- Needed: 10,000 a year of a propeller that lifts when it turns anticlockwise, seen from above, on a four-rotor indoor craft.
- Datum: the top face of the motor's can. The shaft is 0.8 mm in diameter and stands 6.3 mm above it; a fixed boss round the shaft is 2.6 mm across and 0.7 mm high.
- Motor: 50,000 rpm free, 0.68 mN·m rated. Its power peaks near half its free speed.
- Lift: 11 g in a loaded hover, about 15 g at full throttle.
- Room: 27 mm radius from the axis, and 12 mm above the datum.
- Students pull it off and push it on by hand. It often hits walls and floors.
- Clockwise propellers lie in the same kit, so its turning direction must be marked.

Repeated knocks and thin blades point to nylon, PA6. At this volume a small injection mould pays.

Two blades of 46 mm diameter fit the room. A 23 mm pitch, easing off toward the hub, should load the motor to about 24,700 rpm, near its greatest power; lift is to be tested. The leading edge is the higher and straighter one. Chord reaches 8 mm. Thickness falls from 1.1 mm near the hub to 0.7 mm over most of the outer blade, which nylon can still fill.

A blade weighs about 0.1 g, centred near 13 mm: 0.0001 x 0.013 x 2,590² = 8.7 N, or 2.6 MPa over 3.3 mm² at the root.

The bore is 0.85 mm and 4.8 mm deep, which keeps the propeller square on the shaft. Three crush ribs with crests on 0.7 mm grip the shaft's end. Pressed on until that end shows in the hub's top hole, the propeller clears the boss by 0.8 mm. Two pips on one blade mark the direction.

CAD program (CadQuery, mm):

```python
"""Propeller B. z = 0 is the spigot's end, 1.5 above the top face of the motor's can."""

import math
import cadquery as cq

BOSS_HIGH = 0.7
SHAFT_OUT = 6.3
PROP_D, PROP_GAP = 46, 0.8
HUB_D, HUB_HIGH, HUB_HOLE_D, SPIGOT_D, SPIGOT_HIGH = 4.1, 3, 1, 2.8, 2.2
PROP_BORE, BORE_LONG = 0.85, SHAFT_OUT - BOSS_HIGH - PROP_GAP  # keeps it square on the 0.8 shaft
RIB_COUNT, RIB_R, RIB_CRESTS_D, RIB_LONG, RIB_LEAD_IN = 3, 0.2, 0.7, 1.5, 0.6  # crush ribs that a thumb presses home with about 25 N
PROP_PITCH, PITCH_EASE, CAMBER_R = 23, 6, 13  # they load the motor at its greatest power; the twist eases off toward the hub
BLADE_Z, BLADE_MIDDLE, BLADE_LAND = 3.2, -1, 0.3
AEROFOIL = ((0.02, 0.4), (0.1, 0.78), (0.3, 1), (0.55, 0.96), (0.8, 0.78))  # shares of the chord from the nose, and of the thickness
PIP_R, PIP_HIGH, PIP_XS = 0.5, 0.2, (5, 6.5)  # one pip marks A and two mark B, in place of letters
BLADE_ROWS = (  # radius, trailing edge, leading edge, thickness; thick enough for nylon to fill
    (1, -1.4, 1.6, 1.2), (3, -2.05, 1.95, 1.1), (5, -2.7, 2.25, 1), (7, -3.3, 2.55, 0.9), (9, -3.85, 2.8, 0.85),
    (11, -4.3, 2.95, 0.8), (13, -4.7, 3.05, 0.75), (15, -4.95, 3.05, 0.7), (17, -5.1, 2.95, 0.7), (18.8, -5.05, 2.75, 0.7),
    (20.3, -4.7, 2.4, 0.7), (21.5, -3.95, 2, 0.7), (22.3, -2.9, 1.6, 0.7), (22.8, -1.8, 1.1, 0.65), (PROP_D / 2, -0.9, 0.5, 0.55),
)


def mean_line(x, y):
    """The height of a blade's mean surface at the radius x, and y toward its leading edge."""
    slope = PROP_PITCH / (2 * math.pi * math.hypot(x, PITCH_EASE))
    return BLADE_Z + slope * (y - BLADE_MIDDLE) - (y - BLADE_MIDDLE) ** 2 / (2 * CAMBER_R)


def aerofoil(row, hand):
    """Points from the trailing edge over the back, round the nose and along the face. The side hand x y leads."""
    x, trailing, leading, thick = row
    stations = [*[(leading + (trailing - leading) * along, thick * share) for along, share in AEROFOIL], (trailing, BLADE_LAND)]
    back, face = [[(hand * y, mean_line(x, y) + side * high / 2) for y, high in stations] for side in (1, -1)]
    return [*reversed(back), (hand * leading, mean_line(x, leading)), *face]


def blade(hand):
    """One blade along +x: twisted and cambered, with a round nose and a thin trailing edge."""
    sections = [
        cq.Workplane("YZ", origin=(row[0], 0, 0)).spline(aerofoil(row, hand)).close().val()
        for row in BLADE_ROWS
    ]
    return cq.Workplane(obj=cq.Solid.makeLoft(sections))


hand = 1
pips = 2

top, bore = SPIGOT_HIGH + HUB_HIGH, PROP_BORE / 2
hub = (
    cq.Workplane("XZ")
    .moveTo(bore + 0.25, 0)
    .lineTo(SPIGOT_D / 2 - 0.1, 0)
    .lineTo(SPIGOT_D / 2, SPIGOT_HIGH)
    .lineTo(HUB_D / 2, SPIGOT_HIGH)
    .lineTo(HUB_D / 2, top - 0.2)
    .tangentArcPoint((HUB_D / 2 - 0.2, top), relative=False)
    .lineTo(HUB_HOLE_D / 2, top)
    .lineTo(HUB_HOLE_D / 2, BORE_LONG)
    .lineTo(bore, BORE_LONG)
    .lineTo(bore, 0.4)
    .close()
    .revolve(360, (0, 0, 0), (0, 1, 0))
)
wing, root_thick = blade(hand), BLADE_ROWS[2][3]
screw = hub.union(wing).union(wing.rotate((0, 0, 0), (0, 0, 1), 180))

rib = (
    cq.Workplane("XZ")
    .polyline([(0, 0), (RIB_R / 10, 0), (RIB_R, RIB_LEAD_IN), (RIB_R, RIB_LEAD_IN + RIB_LONG), (0, RIB_LEAD_IN + RIB_LONG)])
    .close()
    .revolve(360, (0, 0, 0), (0, 1, 0))
    .translate((RIB_CRESTS_D / 2 + RIB_R, 0, BORE_LONG - RIB_LONG - RIB_LEAD_IN))
)
for i in range(RIB_COUNT):
    screw = screw.union(rib.rotate((0, 0, 0), (0, 0, 1), 90 + i * 360 / RIB_COUNT))

for x in PIP_XS[:pips]:
    pip_z = mean_line(x, 0) + root_thick / 2 + PIP_HIGH - PIP_R
    screw = screw.union(cq.Workplane("XY").sphere(PIP_R).translate((x, 0, pip_z)))

result = screw
```
